- Design the wall that closes the upper end of a steel box plugged onto an indoor busway duct. Depths run from the duct face, heights down from the wall's outer face.
- The box's side walls are 181 mm apart inside and end 165 mm out, where a cover closes on this wall. They are joined to it permanently.
- The duct face is flat and continues above the wall. The wall stops the box there when a fitter leans on it with up to 300 N.
- Against each side wall stands a rail, 50 to 82 mm out, whose upper end is 16 mm down.
- Two 4 mm rivets hold an insulating liner against the inside, 79 mm either side of centre and 85 mm out.
- Two steel angles, 22 mm wide, are welded inside, 27 mm either side of centre.
- The shop is dusty; a 1 mm wire must not get in. The wall is earthed.
- We need 2,000 a year.

The wall has to join two sides, stop on the duct and keep a wire out, so I fold all of it from one laser-cut blank of 1.5 mm DC01, powder-coated after welding.

A 13 mm lip turns outward along the duct face. A bare sheet edge would give the duct only 1.5 mm to bear on. If the full 300 N acts at the lip's outer edge, 13.8 mm from the middle of the wall, the 175 x 1.5 mm section at the bend sees 300 x 13.8/65.6 = 63 MPa, which DC01 stands.

Tabs turn inward at both sides for spot welds. They are 14 mm deep: about 11 mm is flat beyond the bend, and 2 mm stays free above the rails. The tabs start 4 mm from the duct, so that they don't run into the lip's bend. The relief cuts between them are only 0.8 mm wide and bar the 1 mm wire.

Two 4.2 mm holes take the liner's rivets.

The part in build123d (millimetres):

```python
"""Top wall."""

from build123d import *

T = 1.5
LIP = 13
DEPTH = 165  # duct face to cover
WALL_X = 90.5  # inside of the side walls
TAB, TAB_Y, RELIEF = 14, 4, 0.8  # weld tabs of the end walls
BARRIER_RIVET = (79, 85)


def bent(points, t, r=None):
    """Section of sheet along a centre line; r lists the inside radii if they aren't t."""
    with BuildSketch() as section:
        with BuildLine():
            FilletPolyline(*points, radius=[each + t / 2 for each in r] if r else 1.5 * t)
        trace(line_width=t)
    return section.sketch


def both_sides(half):
    """The points of a right half, followed by their mirror images."""
    return [*half, *[(-x, y) for x, y in reversed(half)]]


rivet = BARRIER_RIVET
hole = 4.2

with BuildPart() as wall:
    with BuildSketch(Plane.XZ.offset(-DEPTH)):
        add(bent(both_sides([(WALL_X - T / 2, TAB), (WALL_X - T / 2, T / 2)]), T))
    extrude(amount=DEPTH - TAB_Y)
    with BuildSketch(Plane.YZ):
        add(bent([(T / 2, -LIP), (T / 2, T / 2), (TAB_Y, T / 2)], T))
    extrude(amount=WALL_X - 0.3, both=True)
    with Locations(*both_sides([(WALL_X, TAB_Y - RELIEF / 2)])):  # reliefs too narrow for a 1 mm probe
        Box(4 * T, RELIEF, 2 * T, mode=Mode.SUBTRACT)
    with Locations(*both_sides([rivet])):
        Hole(hole / 2)

result = wall.part
```
